Each side of a sensor turret tilts a sealed box of cameras. This is the box's body, open at front and rear. Datum: the tilt axis, through the box's centre.

- Hub on one side: 32 mm pilot, six M6 on 45 mm, a 4 mm dowel, and an O-ring of 70 mm that seals on the box. The screws go in from inside the box. So does an M4 screw for the earth lead, 27 mm from the axis.
- Opposite the hub, a cover 92 mm across and 3.04 thick, let in flush: an O-ring of 84 mm, and inside it four M3 on 72 mm, countersunk and self-sealing.
- Two trays in one box and one in the other, 149 mm wide, 269.5 long and 6.35 thick, inner faces 91.6 mm above and below the axis. At the rear, 4.5 to 11 mm inside the box, each has a heel 153 mm wide that centres it. Wedge locks 6.1 mm high lie beyond them and push them toward the axis.
- End plates: spigots of 153 x 204 mm that reach 4 mm into each end, over foam gaskets. M3 screws. One front plate is split 22 mm above the axis, over a crossbar of 153 x 20 mm that reaches 12 mm into the box.
- 18 kg in all, 20 N m at the hub face, 0.2 bar either way.
- IP66. 120 a year; one tool must serve both sides of the turret.

At 120 a year a profile pays: a billet would weigh 28 kg, the shell about 4. It is extruded in 6063-T6, 170 x 220 mm outside, and cut to 278 mm, which leaves 270 between the spigots for the trays.

The side walls are 9 mm, for the hub and the M3 threads in their ends. Top and bottom are 5 mm, with ribs where the end screws go. At 0.2 bar the 152 mm span of the thin wall sees about 11 MPa at the corners. Ledges in the corners give the wedge locks something to press the trays against over most of their length.

An extrusion isn't true enough for the spigots, so both mouths are milled to 153.4 x 204.4 mm, 13 deep, so that the crossbar and the trays' heels go in too. The hub wall is faced for the O-ring. Opposite it, a 62 mm opening lets a key reach the hub screws, whose heads span 55 mm, and the earth screw, whose head reaches 30.5 mm from the axis.

One end has two more threads for the split plate. Turned end for end, the same shell fits the other side.

The model, in FreeCAD:

```python
"""Pod shell."""

import math
import FreeCAD as App
import Part
from FreeCAD import Vector

SLIP = 0.03
LEAD_IN = 0.8
GROOVE_DEPTH = 1.5
GROOVE_WIDTH = 2.7
PITCH = {3: 0.5, 4: 0.7, 5: 0.8, 6: 1, 8: 1.25, 10: 0.75, 12: 1.5, 16: 1.5, 20: 1.5, 25: 1.5}      # M10: fine; M12 and over: gland threads, EN 60423
CLEARANCE = {3: 3.4, 4: 4.5, 5: 5.5, 6: 6.6, 8: 9, 12: 13.5}
DRILL_POINT = 140
HUB_PILOT = (32, 5, 25)
POD_BOLTS = dict(circle=45, count=6, m=6, length=30, start=0)        # screws on a circle
POD, POD_L, POD_R, POD_SIDE, POD_WALL = (170, 220), 278, 14, 9, 5
POD_RIB, MOUTH, MOUTH_DEPTH, POD_BOND = (9, 4), (153.4, 204.4, 5), 13, (27, -30)      # the mouths are milled, and clean up at the limits of EN 755-9
END_T = 5
GASKET_GAP = 1
EDGE_IN, EDGE_COLUMNS, EDGE_ROWS, EDGE_SINK = 3.5, (-56, 0, 56), (-90, -30, 30, 90), 3
SEAM_Z = 22
SEAM_END = 5
SERVICE_COVER = dict(bore=62, outer=92, width=3.04)                  # the service cover; bore: of the opening under it
SERVICE_BOLTS = dict(circle=72, count=4, m=3, length=8, start=45)
TRAY_T = 6.35
TRAY_Z = 94.8
TRAY_RIB = (8, 4)


def polar(r, degrees):
    return r * math.cos(math.radians(degrees)), r * math.sin(math.radians(degrees))


def spots(points, z):
    """Places on the face at z."""
    return [App.Placement(Vector(x, y, z), App.Rotation()) for x, y in points]


def circle(bolts, z):
    return spots([polar(bolts["circle"] / 2, bolts["start"] + 360 * k / bolts["count"]) for k in range(bolts["count"])], z)


def corners(w, h, at=(0, 0)):
    return [(at[0] + i * w / 2, at[1] + j * h / 2) for i in (-1, 1) for j in (-1, 1)]


def within(frames, places):
    return [frame * place for frame in frames for place in places]


def pocket(shape, tool, places):
    return shape.cut([tool.transformed(place.toMatrix()) for place in places])


def drill(shape, places, d, depth, blind=False):
    tool = Part.makeCylinder(d / 2, depth, Vector(0, 0, -depth))
    if blind:
        point = d / 2 / math.tan(math.radians(DRILL_POINT / 2))
        tool = tool.fuse(Part.makeCone(0, d / 2, point, Vector(0, 0, -depth - point)))
    return pocket(shape, tool, places)


def lead_in(shape, places, d):
    cone = Part.makeCone(d / 2 - LEAD_IN, d / 2 + LEAD_IN, 2 * LEAD_IN, Vector(0, 0, -2 * LEAD_IN))
    return pocket(shape, cone, places)


def seat_bore(shape, places, d, depth):
    return lead_in(drill(shape, places, d, depth), places, d)


def tap(shape, places, m, grip):
    """Blind threads for screws that go in by grip."""
    thread = round(grip + 1.6 * PITCH[m], 1)
    shape = drill(shape, places, m, thread)
    return drill(shape, places, round(m - PITCH[m], 1), thread + 2 * PITCH[m], blind=True)


def dowel_hole(shape, places, d, depth):
    shape = drill(shape, places, d, depth)
    return drill(shape, places, d - 0.2, depth + 1.5, blind=True)


def rounded(w, h, r, depth, at=(0, 0)):
    """A bar with rounded corners that hangs down from z = 0."""
    box = Part.makeBox(w, h, depth, Vector(at[0] - w / 2, at[1] - h / 2, -depth))
    return box.makeFillet(r, [e for e in box.Edges if e.BoundBox.ZLength > depth / 2])


def seal_groove(shape, places, d, depth=GROOVE_DEPTH):
    """The groove of an O-ring that runs along a circle of diameter d."""
    base = Vector(0, 0, -depth)
    outer = Part.makeCylinder(d / 2 + GROOVE_WIDTH / 2, depth, base)
    inner = Part.makeCylinder(d / 2 - GROOVE_WIDTH / 2, depth, base)
    return pocket(shape, outer.cut(inner), places)


POD_DOWEL = [(0, POD_BOLTS["circle"] / 2)]
EDGE_X, EDGE_Z = POD[0] / 2 - EDGE_IN, POD[1] / 2 - EDGE_IN
EDGE_SCREWS = [(x, j * EDGE_Z) for x in EDGE_COLUMNS for j in (-1, 1)] + [(i * EDGE_X, z) for z in EDGE_ROWS for i in (-1, 1)]
SEAM_END_SCREWS = [(i * EDGE_X, SEAM_Z - SEAM_END) for i in (-1, 1)]            # hold the upper corners of the split front plate's lower part
POD_FRONT = App.Placement(Vector(0, -POD_L / 2, 0), App.Rotation(Vector(1, 0, 0), 90))
POD_ENDS = [POD_FRONT, App.Placement(Vector(0, 0, 0), App.Rotation(Vector(0, 0, 1), 180)) * POD_FRONT]      # front, rear
HUB_WALL, SERVICE_WALL = [
    App.Placement(Vector(i * POD[0] / 2, 0, 0), App.Rotation(Vector(0, i, 0), Vector(0, 0, 1), Vector(i, 0, 0), "ZXY"))
    for i in (-1, 1)
]
SERVICE_SEAT = SERVICE_WALL * App.Placement(Vector(0, 0, -SERVICE_COVER["width"]), App.Rotation())
SERVICE_ORING = SERVICE_COVER["outer"] - 8
POD_ROOM = (POD[0] - 2 * POD_SIDE, POD[1] - 2 * POD_WALL)
TRAY_FACE = TRAY_Z - TRAY_T / 2


def pod_section():
    """The extruded section: screw ribs above and below, and at each corner a ledge that a tray is wedged against."""
    tube = rounded(*POD, POD_R, POD_L).cut(rounded(*POD_ROOM, 1.5, POD_L))
    ribs = [rounded(2 * TRAY_RIB[0], TRAY_RIB[1], 1, POD_L, at)
            for at in corners(POD_ROOM[0], 2 * TRAY_FACE - TRAY_RIB[1])]
    ribs += [rounded(POD_RIB[0], 2 * POD_RIB[1], 2, POD_L, (x, j * POD_ROOM[1] / 2))
             for x in EDGE_COLUMNS for j in (-1, 1)]
    return tube.fuse(ribs).removeSplitter()


def make_pod_shell():
    part = pod_section().transformed(POD_FRONT.toMatrix())
    part = pocket(part, rounded(*MOUTH, MOUTH_DEPTH), POD_ENDS)
    part = tap(part, within(POD_ENDS, spots(EDGE_SCREWS, 0)) + within(POD_ENDS[:1], spots(SEAM_END_SCREWS, 0)), 3, 10 - END_T + EDGE_SINK - GASKET_GAP)
    part = seat_bore(part, [HUB_WALL], HUB_PILOT[0], POD_SIDE)
    part = drill(part, within([HUB_WALL], circle(POD_BOLTS, 0)), CLEARANCE[POD_BOLTS["m"]], POD_SIDE)
    part = dowel_hole(part, within([HUB_WALL], spots(POD_DOWEL, 0)), 4 + SLIP, 3.5)
    part = drill(part, within([HUB_WALL], spots([polar(*POD_BOND)], 0)), 4, POD_SIDE)
    part = drill(part, [SERVICE_WALL], SERVICE_COVER["outer"] + 0.6, SERVICE_COVER["width"])
    part = drill(part, [SERVICE_WALL], SERVICE_COVER["bore"], POD_SIDE)
    part = seal_groove(part, [SERVICE_SEAT], SERVICE_ORING)
    part = drill(part, within([SERVICE_SEAT], circle(SERVICE_BOLTS, 0)), SERVICE_BOLTS["m"], POD_SIDE - SERVICE_COVER["width"])
    return part.removeSplitter()


result = make_pod_shell()
Part.show(result)
```
